Three infrared emitters and their three receivers sit side by side on a robot's front board, behind a dark window. Without a screen the receivers see their neighbours' light. Design that screen. Origin at the board's centre on its front face; x sideways, y up, z toward the window, in mm.

- Emitters and receivers: one row at y 8.5, at x ±4, ±12 and ±20.
- Two more receivers, one either side of x 0 below that row, compare the dock's beacon left and right.
- Board: 1.6 thick, with 2.2 holes at (±20, 2.4). It can stand up to 0.3 forward in its slots.
- Window: moves in with the bumper. At worst it is at z 13 in the middle and 11.1 at x ±24.5. At rest it stands 4 further out. It is 1.8 thick.
- Ribs above come down to y 13.1.

No load beyond shaking; some dust. 100,000 a year.

Depth is what separates the channels, and the moving window limits it. A depth of 11 mm would clear the window's worst position by only 0.1 mm at the ends. With the board 0.3 mm forward in its slots, the window would strike the hood by 0.2 mm. So the hood is 10.5 mm deep, which leaves 0.3 mm.

One block, 49.2 × 8.2 mm, holds six rectangular tubes on the 8 mm pitch. Each is 6.7 × 6.1 mm at the board. The walls between them are 1.3 mm at the foot. The tubes narrow toward the window, so the mould's pins pull out backward.

Plain tubes wouldn't stop light that bounces off the window. At rest the window is at z 17 in the middle, and a ray that it reflects into the next tube leaves the first 4 × 10.5 / 17 = 2.5 mm off its axis, where a plain mouth would be open to 3.2 mm. So a 1 mm web closes each mouth but for an upright slot, 2 mm wide and 4 mm high. The slot ends 1 mm off the axis, which narrows the view to about 5° to either side. The views of an emitter and the receiver beside it then meet 42 mm ahead of the board, 23 mm outside the window at rest. What is nearer is left to the bumper.

A fin, 1.4 mm thick, runs down from the block on the centre line. It shades one dock receiver or the other when the beacon is off centre.

Black ABS blocks the light and is cheap to injection mould without slides. Two small feet carry 2 mm pegs that drop into the board's holes and hold the hood in place while its glue sets. The top edge stays 0.5 mm under the ribs.

The model, in build123d:

```python
"""Sensor hood. On the sensor board: a tube for each emitter and each receiver, and a fin between the two dock receivers."""

from build123d import *

THIN = 2  # inner housings and covers
DRAFT = 0.6  # degrees
SIDES = (-1, 1)  # the robot's right, then its left
PCB = 1.6
EYES, EYE_PITCH, EYE_ROW, HOOD_DEPTH, HOOD_PEGS = (-16, 0, 16), 8, 8.5, 10.5, [(-20, 2.4), (20, 2.4)]
HOOD_WEB, HOOD_SLOT = 1, (2, 4)  # the web across each tube's mouth, and the upright slot in it


def disc(at, d):
    return Face(Wire.make_circle(d / 2, Plane((*at, 0))))


def outline(points, r=0):
    face = Face(Wire.make_polygon([(*p, 0) for p in points]))
    return face.fillet_2d(r, face.vertices()) if r else face


def rect(x0, x1, y0, y1, r=0):
    (x0, x1), (y0, y1) = sorted((x0, x1)), sorted((y0, y1))
    return outline([(x0, y0), (x1, y0), (x1, y1), (x0, y1)], r)


def patch(at, w, h, r=0):
    return rect(at[0] - w / 2, at[0] + w / 2, at[1] - h / 2, at[1] + h / 2, r)


def prism(face, z0, z1, draft=DRAFT, on=Plane.XY):
    """The outline at z0, drawn to z1; it narrows on the way by the draft."""
    solid = Solid.extrude(face.moved(Pos(0, 0, z0)), (0, 0, z1 - z0))
    if draft:
        walls = [f for f in solid.faces() if abs(f.normal_at().Z) < 0.5]
        solid = solid.draft(walls, Plane((0, 0, z0), z_dir=(0, 0, z1 - z0)), draft)
    return solid.moved(on.location)


def pad(faces, z0, z1, draft=DRAFT, on=Plane.XY, mode=Mode.ADD):
    add([prism(f, z0, z1, draft, on) for f in (faces if isinstance(faces, list) else [faces])], mode=mode)


def pocket(faces, z0, z1, draft=DRAFT, on=Plane.XY):
    pad(faces, z0, z1, draft, on, Mode.SUBTRACT)


half, low, top = EYES[-1] + EYE_PITCH + 0.6, EYE_ROW - 4.1, EYE_ROW + 4.1
with BuildPart() as hood:
    pad([rect(-half, half, low, top, 1), rect(-0.7, 0.7, -5, low + 0.5)], 0, HOOD_DEPTH)
    pad([rect(x - 2, x + 2, y - 2, low + 0.5) for x, y in HOOD_PEGS], 0, THIN, 0)
    tubes = [(x + side * EYE_PITCH / 2, EYE_ROW) for x in EYES for side in SIDES]
    pocket([patch(p, EYE_PITCH - 1.3, top - low - 2.1, 0.5) for p in tubes], 0, HOOD_DEPTH - HOOD_WEB)
    pocket([patch(p, *HOOD_SLOT, 0.5) for p in tubes], HOOD_DEPTH - HOOD_WEB, HOOD_DEPTH)  # keeps in what the window would reflect into the next tube
    pad([disc(p, 2) for p in HOOD_PEGS], 0, -PCB, 0)  # locate it while its glue sets

result = hood.part
```
